The squeegee of a scrubber-dryer is a curved channel, open below, that air sucks dirty water through. This part is its front side and holds the front rubber blade.

Heights from the floor:
- Top plate of the channel, 4.76 mm stainless: underside at 60.2 mm.
- Blade: 3 mm rubber, from the floor up to 59.7 mm, on the front of this part. It follows an arc of 1025 mm radius, 875 mm from tip to tip, its middle furthest back.
- Blade and the band outside it have six 4.5 mm holes, 45.2 mm high and 163 mm apart along the arc.

The blade must be free to bend near the floor. Its drag is at most 90 N. Blades are changed often, in dirty water with detergent, with nothing loose to drop inside the channel. 300 a year.

Changing blades with no loose nuts means threads in the wall itself. I make it of 4.76 mm stainless 304, which gives an M4 screw more than six turns. Strength does not decide the thickness: 90 N at the floor, 60 mm below the top plate, bends the 908 mm long strip with under 2 MPa.

It is a plain strip, laser-cut with its six holes, tapped, and rolled to a 1030 mm radius on its inner face, so the outer face meets the blade at 1025 mm. It is then welded under the top plate and passivated with it.

Before the strip is rolled, its lower edge and its ends are deburred and rounded to 0.5 mm. The laser leaves them sharp, but wet hands meet them at each change of blade, and the blade bends back over the lower edge as the machine drives. The upper edge stays square for the weld.

The strip is 30 mm high. Its lower edge thus stands 30 mm above the floor, which leaves half of the blade free to bend, and the screws sit at mid-height of the strip.

The model, in FreeCAD:

```python
"""Front wall."""

import math
import FreeCAD as App
import Part
from FreeCAD import Vector

T48 = 4.76
EDGE_R = 0.5  # on the edges that hands and the blade meet
BAR_Y, BAR_TOP, BAR_GAP, BAR_WALL, BAR_SCREWS = 390, 65, 40, 30, 6
BAR_UNDER = BAR_TOP - T48
BAR_ARCS = {-1: (1030, 25.25), 1: (780, 34.4)}  # radius and half angle of the channel's front and rear face, which all but meet at the tips


def polar(radius, angle):
    return radius * math.cos(math.radians(angle)), radius * math.sin(math.radians(angle))


def holes(shape, places, diameter, reach=12):
    """Holes along each place's z, reaching so far to both sides."""
    return shape.cut([Part.makeCylinder(diameter / 2, 2 * reach, point - z_dir * reach, z_dir) for point, z_dir in places])


def bar_point(face, out, turn, z=0):
    """A point out from the channel's front (-1) or rear (1) face; turn runs from -1 at one tip to 1 at the other."""
    radius, half = BAR_ARCS[face]
    x, y = polar(radius + face * out, 90 - turn * half)
    return Vector(x, y + BAR_Y + face * BAR_GAP / 2 - radius, z)


def bar_spots(face, out):
    turns = [0.9 * (2 * k / (BAR_SCREWS - 1) - 1) for k in range(BAR_SCREWS)]
    return [(bar_point(face, out, t, BAR_UNDER - BAR_WALL / 2), bar_point(face, 1, t) - bar_point(face, 0, t)) for t in turns]


def crescent(z, first, second):
    """The face between two arcs of the bar, each given as (face, out)."""
    a = [bar_point(*first, t, z) for t in (1, 0, -1)]
    b = [bar_point(*second, t, z) for t in (-1, 0, 1)]
    return Part.Face(Part.Wire([
        Part.Arc(*a).toShape(),
        Part.makeLine(a[-1], b[0]),
        Part.Arc(*b).toShape(),
        Part.makeLine(b[-1], a[0]),
    ]))


def bar_strip(face, out, thickness, z0, z1, hole):
    strip = crescent(z0, (face, out), (face, out + thickness)).extrude(Vector(0, 0, z1 - z0))
    return holes(strip, bar_spots(face, out), hole, 5)


def make_front_wall():
    wall = bar_strip(-1, 0, T48, BAR_UNDER - BAR_WALL, BAR_UNDER, 4)
    # The lower edge and the ends are rounded; the upper edge stays square for the weld
    lower = [e for e in wall.Edges if abs(e.CenterOfMass.z - (BAR_UNDER - BAR_WALL)) < 1e-3]
    ends = [e for e in wall.Edges if abs(e.Length - BAR_WALL) < 1e-3]
    return wall.makeFillet(EDGE_R, lower + ends)


result = make_front_wall()
Part.show(result)
```
